Please design the mount for the motor that turns a robot's column through a toothed belt. Datum: the motor's axis, with the column's axis at x = -62.5 mm. Four feet in the base casting point down in one plane, with M5 threads at (-8.5, ±49) and (-26.5, ±58). The motor hangs below, shaft up. It has an 80 mm square flange, a 70 mm pilot 3 mm high and four M6 clearance holes on a 90 mm circle at 45°; it weighs 2.8 kg. The belt pulls up to 170 N toward the column, 12 mm above the feet's plane. Fitting and tensioning it takes 2 mm of motor travel each way along x. A 34 mm cable tube on the column's axis passes through the same level and turns with the arm. The casting's wall is a cylinder of 110.5 mm radius about the column. The space is closed and dry. 200 a year.

One flat plate can carry the motor, clear the tube and slide for belt tension. I use 8 mm 6061-T6: the outline and slots are laser cut, then the pilot bore is finished to 70.04 mm and the M6 holes are tapped. Eight millimetres gives the M6 threads 1.3 diameters of engagement.

The four M5 slots run along x and allow 2 mm each way. The cable tube passes through a 40 mm hole, which leaves 3 mm all round and still 1 mm at either end of the travel. The rim round that hole is 7 mm wide, and the web between it and the motor's pilot about 7.5 mm. The outer corners have 8 mm radii. Slid fully outward, they stay about 1 mm inside the casting's wall.

The model, in CadQuery:

```python
"""J1 motor plate."""

import math
import cadquery as cq

# servo motor with an 80 mm square face
M80_PILOT = 70
M80_PCD = 90
M80_SCREW = 6
BELT1_CENTRES = 62.5
CLEARANCE = {3: 3.4, 4: 4.5, 5: 5.5, 6: 6.6, 8: 9, 10: 11}
LEAD = 0.5  # lead-in on bores and spigots
PLAY = 0.04
J1_PLATE_T = 8
J1_POSTS = [(-54, 49), (-36, 58)]
J1_TUBE = (34, 30, 54, 46, 3)


def tangents(circles):
    """For each circle of an outline: where the line comes in, the middle of its arc, and where the line leaves."""
    ways = [math.atan2(b[1] - a[1], b[0] - a[0]) - math.acos((a[2] - b[2]) / math.dist(a[:2], b[:2])) for a, b in zip(circles, circles[1:] + circles[:1])]
    arcs = []
    for (u, v, r), enter, leave in zip(circles, ways[-1:] + ways, ways):
        turn = (leave - enter) % math.tau
        arcs.append([(u + r * math.cos(enter + f * turn), v + r * math.sin(enter + f * turn)) for f in (0, 0.5, 1)])
    return arcs


def outline(circles):
    arcs = tangents(circles)
    start, middle, end = arcs[0]
    wire = cq.Workplane("XY").moveTo(*start).threePointArc(middle, end)
    for start, middle, end in arcs[1:]:
        wire = wire.lineTo(*start).threePointArc(middle, end)
    return wire.close()


POSTS = [(x, s * y) for x, y in J1_POSTS for s in (1, -1)]
EDGE = [(32, -32, 8), (32, 32, 8), (-4, 53, 8), (-28.5, 58, 8), (-BELT1_CENTRES, 0, 27), (-28.5, -58, 8), (-4, -53, 8)]
SCREWS = [(-BELT1_CENTRES - x, y) for x, y in POSTS]
SCREW = 5
TRAVEL = 2

slot = CLEARANCE[SCREW]

result = (
    outline(EDGE)
    .extrude(J1_PLATE_T)
    .faces(">Z")
    .workplane(origin=(0, 0, 0))
    # screw slots
    .pushPoints(SCREWS)
    .slot2D(2 * TRAVEL + slot, slot)
    .cutThruAll()
    # window
    .pushPoints([(-BELT1_CENTRES, 0)])
    .hole(J1_TUBE[0] + 6)
    # pilot
    .pushPoints([(0, 0)])
    .hole(M80_PILOT + PLAY)
    # motor
    .polarArray(M80_PCD / 2, 45, 360, 4)
    .hole(M80_SCREW)
    # lead-in of the pilot bore
    .faces("<Z")
    .edges("%CIRCLE")
    .edges(cq.selectors.RadiusNthSelector(-1))
    .chamfer(LEAD)
)
```
